A miniature servo's steel lead screw pulls as well as pushes. When it is drawn forward, a collar on its rear end has to bear on the bearing wall.

- Screw end: plain seat 0.79 mm in diameter and 1.4 mm long, ending at a step up to 0.96 mm. With the end play centred, the step stands 0.075 mm behind the wall.
- Wall: acetal, flat, with a 1.0 mm bore.
- The collar goes on last, from behind, with the screw already in place, and must stop at the step by itself.
- Thrust up to 4.9 N when jammed; up to 7,800 rpm running free. Greased; friction here costs motor torque.
- The circuit board lies 2.5 mm below the axis.
- Damp air, 0 to 40 °C. Yearly need: 50,000.

The collar must grip a tiny seat and rub lightly on acetal. Free-cutting brass, turned, reamed and nickel-plated, gives a true bore and a smooth face.

The bore is 0.77 mm, 0.02 mm tight on the seat. Even 20 MPa of grip over 3.1 mm² holds 7.4 N at a friction of 0.12, well above the thrust. A lead-in of only 0.04 mm starts the press and still leaves a ring of metal to stop against the 0.96 mm step.

The body is 2.1 mm across and 1.4 mm long, so it fills the seat and clears the board. Its front edge is coned down to a 1.5 mm face. That keeps the rubbing close to the axis, where it costs less torque, and 4.9 N on the 0.98 mm² outside the wall's bore is 5 MPa.

The part in FreeCAD (millimetres):

```python
"""Collar. The thrust face is on top."""

import FreeCAD as App
import Part
from FreeCAD import Vector

TIP_CHAMFER = 0.1
COLLAR_D, COLLAR_L, COLLAR_BORE = 2.1, 1.4, 0.77
COLLAR_FACE_D, COLLAR_LEAD_IN = 1.5, 0.04  # only this much of the collar bears on the rear wall

rim, bore = COLLAR_D / 2, COLLAR_BORE / 2
points = [
    Vector(bore, 0, 0),
    Vector(rim - TIP_CHAMFER, 0, 0),
    Vector(rim, 0, TIP_CHAMFER),
    Vector(rim, 0, COLLAR_L - TIP_CHAMFER),
    Vector(COLLAR_FACE_D / 2, 0, COLLAR_L),
    Vector(bore + COLLAR_LEAD_IN, 0, COLLAR_L),
    Vector(bore, 0, COLLAR_L - COLLAR_LEAD_IN),
]
profile = Part.Face(Part.makePolygon(points + points[:1]))
collar = profile.revolve(Vector(0, 0, 0), Vector(0, 0, 1), 360)

result = collar
Part.show(result)
```
